Your part turns the gear that shuts a water valve, and must hold that gear still when the hand lets go. The datum is the middle of its length, on the input shaft's axis.

The gear is a sector of a 32-tooth wheel, module 2, 20° pressure angle, and is hollowed to wrap around its driver. Its axis is 45 mm away, square to the shaft, and its pitch radius is 32.1 mm. One turn of the shaft must move it one tooth, right-handed.

The shaft is 13.95 mm, with a 4 mm cross-hole 15.5 mm from the datum for a spring pin 20 mm long. Bronze washers, 24 mm outside and 14.2 inside, face each other 40 mm apart and take the end thrust.

Worst case is a hard pull by hand: 19.3 N m on the shaft and 5.9 kN of thrust, either way. It runs in EP grease. We build 4,000 a year.

A single start with 6.3 mm lead moves the gear one tooth per turn. The centre distance leaves a pitch radius of 45 - 32.1 = 12.9 mm, so the lead angle is 4.4°. Greased steel on iron should hold at that angle.

C45 bar is turned, bored and threaded in one chucking, which keeps thread and bore true. The thread is induction hardened against wear and the 14 mm bore ground afterwards.

The thread is 29.8 mm outside and 20.8 at the root, which leaves 3.4 mm of wall over the shaft. It is 22 mm long, with sloped ends. Plain collars of 20.4 mm, just under the root, let the threading tool run out. One holds the pin hole, and the 20 mm pin stays inside its outline.

The length of 39.7 mm leaves 0.3 mm of play between the washers. Each collar end bears on about 168 mm², so 5.9 kN gives 35 MPa.

The part in FreeCAD (millimetres):

```python
"""Worm."""

from math import radians, tan

import FreeCAD as App
import Part
from FreeCAD import Vector

PRESSURE = 20
LEAD = 6.3
WORM_D, WORM_ROOT, WORM_COLLAR, WORM_L = 29.8, 20.8, 20.4, 39.7
THREAD_L, THREAD_SLOPE, GROOVE_TIP = 22, 2, 1.4
WORM_PIN_D = 4
WORM_PIN_X = 15.5
SHAFT_D = 14
WHEEL_TURN = 8


def slope(length, angle):
    return length * tan(radians(angle))


def profile(points):
    vectors = [Vector(x, 0, z) for x, z in points]
    return Part.makePolygon(vectors + vectors[:1])


depth = (WORM_D - WORM_ROOT) / 2
wide = GROOVE_TIP / 2 + slope(depth + 0.5, PRESSURE)
groove_profile = profile([
    (WORM_ROOT / 2, -GROOVE_TIP / 2),
    (WORM_D / 2 + 0.5, -wide),
    (WORM_D / 2 + 0.5, wide),
    (WORM_ROOT / 2, GROOVE_TIP / 2),
])
helix = Part.Wire(Part.makeHelix(LEAD, LEAD, WORM_D / 2))
groove = helix.makePipeShell([groove_profile], True, True)

worm_profile = profile([
    (SHAFT_D / 2, -WORM_L / 2),
    (WORM_COLLAR / 2, -WORM_L / 2),
    (WORM_COLLAR / 2, -THREAD_L / 2),
    (WORM_D / 2, THREAD_SLOPE - THREAD_L / 2),
    (WORM_D / 2, THREAD_L / 2 - THREAD_SLOPE),
    (WORM_COLLAR / 2, THREAD_L / 2),
    (WORM_COLLAR / 2, WORM_L / 2),
    (SHAFT_D / 2, WORM_L / 2),
])
worm = Part.Face(worm_profile).revolve(Vector(0, 0, 0), Vector(0, 0, 1), 360)
for turn in range(-3, 3):
    worm = worm.cut(groove.translated(Vector(0, 0, (turn - WHEEL_TURN / 360) * LEAD)))

pin_hole = Part.makeCylinder(
    WORM_PIN_D / 2, 2 * WORM_D, Vector(0, -WORM_D, WORM_PIN_X), Vector(0, 1, 0)
)

result = worm.cut(pin_hole)
Part.show(result)
```
